- Lies behind the open cells of a server's front door: lets cooling air in, keeps objects out.
- Datum: middle of the lower left cell, seen from the front; x right, z up, in mm.
- Cells: 12 columns at 21.6 pitch, 7 rows at 21 pitch, each 14.4 square where it meets this part. All must be covered but one.
- The exception is column 11 of the top row, which holds a lock on a seat 17.2 square.
- Door bosses for 2.2 mm tapping screws: x = 32.4 and 205.2, z = 10.5 and 115.5.
- A 6 mm rod must not pass; at least half of each cell's area stays open.
- Load: a fingertip, and air at about 6.4 m/s.
- Indoors, in sight. 4,000 a year.

Round holes leave the most air for a given web when their columns are staggered. Holes of 4.6 mm at 5.4 mm pitch stop a 6 mm rod, leave 66% open and keep 0.8 mm of metal between them.

The sheet is steel DC01, 0.6 mm thick. A cluster punch makes many holes at a stroke, and the regular pattern suits it. The part is painted afterwards, since it shows through the cells.

One flat piece, 255.6 x 144 mm, covers all the cells but the lock's and reaches 1.8 mm past the outermost openings. Four 2.6 mm holes match the door's bosses. The air holes' centres keep 4.6 mm away from the screws' centres, which leaves at least 1 mm of metal between air holes and screw holes.

At the lock a notch 20 mm wide is open to the top edge. It leaves 1.4 mm beside the lock's seat, so the mesh lies flat round it.

The notch's lower left corner has a radius of 4 mm. A square corner would cut into the screw hole at x = 205.2, z = 115.5: it would lie 0.94 mm from the hole's centre, and the hole's radius is 1.3 mm. The rounded corner leaves over 1.2 mm of metal at the hole and still clears the seat, by 0.3 mm even if the seat's own corner is sharp.

The part in FreeCAD (millimetres):

```python
"""Door mesh. The brief's datum, the middle of the lower left cell, is at x = -199, z = 25.5 here; the front face is at y = -29."""

from itertools import product as grid
from math import dist, sqrt
import FreeCAD as App
import Part
from FreeCAD import Vector

BOW_Z = 88.5
MESH_Y = -29
MESH_T = 0.6
MESH_HOLE, MESH_PITCH = 4.6, 5.4
NOTCH_R = 4  # keeps the notch's lower left corner off the screw hole beside it
CELL_ROWS = [BOW_Z + 21 * (i - 3) for i in range(7)]
DOOR_COLUMNS = [-199 + 21.6 * i for i in range(12)]
LOCK = (DOOR_COLUMNS[10], CELL_ROWS[6])


def about(middle, size):
    return middle - size / 2, middle + size / 2


def mesh_screws(columns, rows):
    return list(grid([(columns[i] + columns[i + 1]) / 2 for i in (1, -3)], [(rows[i] + rows[i + 1]) / 2 for i in (0, -2)]))


def honeycomb(u, v, pitch):
    """Middles of holes in staggered columns."""
    step = pitch * sqrt(3) / 2
    return [(u[0] + i * step, v[0] + (j + i % 2 / 2) * pitch)
            for i in range(int((u[1] - u[0]) / step) + 1) for j in range(int((v[1] - v[0]) / pitch + 0.5))]


def front(x, z):
    return Vector(x, MESH_Y, z)


def circle(spot, diameter):
    return Part.Wire([Part.makeCircle(diameter / 2, front(*spot), Vector(0, -1, 0))])


columns = DOOR_COLUMNS
rows = CELL_ROWS
notch = LOCK

x, z = (columns[0] - 9, columns[-1] + 9), (rows[0] - 9, rows[-1] + 9)
screws = mesh_screws(columns, rows)
spots = [p for p in honeycomb((x[0] + 3.4, x[1] - 3.2), (z[0] + 3.1, z[1] - 0.5), MESH_PITCH) if min(dist(p, s) for s in screws) > 4.6
         and not (abs(p[0] - notch[0]) < 13.2 and p[1] > notch[1] - 13.2)]
left, right = about(notch[0], 20)
bottom = notch[1] - 10
inset = NOTCH_R * (1 - sqrt(0.5))  # of the arc's middle from the notch's left and lower edges

sides = Part.makePolygon([front(*p) for p in [
    (left, bottom + NOTCH_R), (left, z[1]), (x[0], z[1]),
    (x[0], z[0]), (x[1], z[0]), (x[1], z[1]), (right, z[1]),
    (right, bottom), (left + NOTCH_R, bottom),
]])
corner = Part.Arc(
    front(left + NOTCH_R, bottom),
    front(left + inset, bottom + inset),
    front(left, bottom + NOTCH_R),
).toShape()
outline = Part.Wire(sides.Edges + [corner])

holes = [circle(p, MESH_HOLE) for p in spots] + [circle(s, 2.6) for s in screws]
face = Part.makeFace([outline] + holes, "Part::FaceMakerBullseye")
result = face.extrude(Vector(0, MESH_T, 0))
Part.show(result)
```
